In a box gripper, each of two opposed jaws rides on a miniature carriage. Design the part that joins carriage, gear rack and finger. Origin: the drive pinion's axis, with z = 0 on the carriage's mounting face; x is the jaw's travel.

- Carriage: M3 threads, 3 mm deep, 16 (x) × 15 (y) apart about (3, 30).
- Rack: 6 mm thick, lying below z = 0, M3 threads at (−5, 15.5) and (13, 15.5).
- Finger: 3 mm plate against the plane x = −19, M3 screws at y 17 and 36, z 6. Its blade begins at z 13, and the box's spine may come that far.
- The pinion's hub, radius 8, rises to z 7.7.

The finger presses with 80 N, at worst 110 mm from z = 0, and is pushed away from that plane. It rides on an arm, so keep it light. 120 a year.

Three neighbours meet here at right angles, and the finger's position depends on how square the faces are. A solid block milled from 6061 bar gives that, at about 40 g before drilling. It is tumbled and anodised.

The block is 41 × 32 × 12 mm. It starts at y 11, which leaves 3 mm to the pinion's hub, and ends 1 mm behind the finger's blade.

All six screws from above are counterbored 6 mm wide, so no head meets a box. The carriage's threads are only 3 mm deep, so 5.5 mm of block stays under those heads, and 5 mm under the rack's. The counterbores leave about 1 mm between them, the tightest place.

The finger tries to lever off about its heel: 80 × 110 / 6 = 1,467 N, or 733 N per M3 screw. That is 146 MPa in the screw. The threads are 6.5 mm deep, over two diameters, because they are in aluminium.

The model, in CadQuery:

```python
"""Jaw carrier. Sits on a carriage (z = 0), and carries a rack behind and a finger at its end."""

import cadquery as cq

PITCH = {2: 0.4, 2.5: 0.45, 3: 0.5, 4: 0.7, 5: 0.8, 6: 1, 8: 1.25, 10: 1.5, 12: 1.75}  # ISO metric coarse
CLEAR = {2: 2.4, 2.5: 2.9, 3: 3.4, 4: 4.5, 5: 5.5, 6: 6.6, 8: 9, 10: 11}  # ISO 273 medium
JAW_TEETH = 20
MODULE = 1
JAW_RAIL_Z = 30
JAW_CARRIAGE_X = 3
OPENING = 38
CARRIER_T, CARRIER_Z, CARRIER_END, JAW_RACK_SCREWS, JAW_RACK_BAR = 12, (11, 43), 22, (-5, 13), (6, 10)
FINGER_SCREWS = (17, 36)


def tapped(body, plane, points, m, depth):
    """Blind threads, drilled two pitches deeper."""
    drill = round(m - PITCH[m], 2)
    return (
        body.copyWorkplane(cq.Workplane(plane))
        .pushPoints(points)
        .cboreHole(drill, m, depth, depth + 2 * PITCH[m])
    )


JAW_CARRIAGE_SCREWS = (16, 15)
CARRIER_WEB = 5.5
JAW_RACK = ((1.5 - OPENING / 2, CARRIER_END - 1.5), JAW_RACK_BAR, JAW_RACK_SCREWS, 5.5, 3)

rack = [(x, JAW_TEETH * MODULE / 2 + JAW_RACK[3]) for x in JAW_RACK_SCREWS]
carrier = (
    cq.Workplane("XY", origin=(-OPENING / 2, CARRIER_Z[0], 0))
    .box(CARRIER_END + OPENING / 2, CARRIER_Z[1] - CARRIER_Z[0], CARRIER_T, centered=False)
    .faces(">Z")
    .workplane(origin=(JAW_CARRIAGE_X, JAW_RAIL_Z, CARRIER_T))
    .rarray(*JAW_CARRIAGE_SCREWS, 2, 2)
    .cboreHole(CLEAR[3], 6, CARRIER_T - CARRIER_WEB)
    .faces(">Z")
    .workplane(origin=(0, 0, CARRIER_T))
    .pushPoints(rack)
    .cboreHole(CLEAR[3], 6, CARRIER_T - 5)
)

finger_end = cq.Plane(origin=(-OPENING / 2, 0, CARRIER_T / 2), xDir=(0, 1, 0), normal=(-1, 0, 0))
carrier = tapped(carrier, finger_end, [(y, 0) for y in FINGER_SCREWS], 3, 6.5)

result = carrier
```
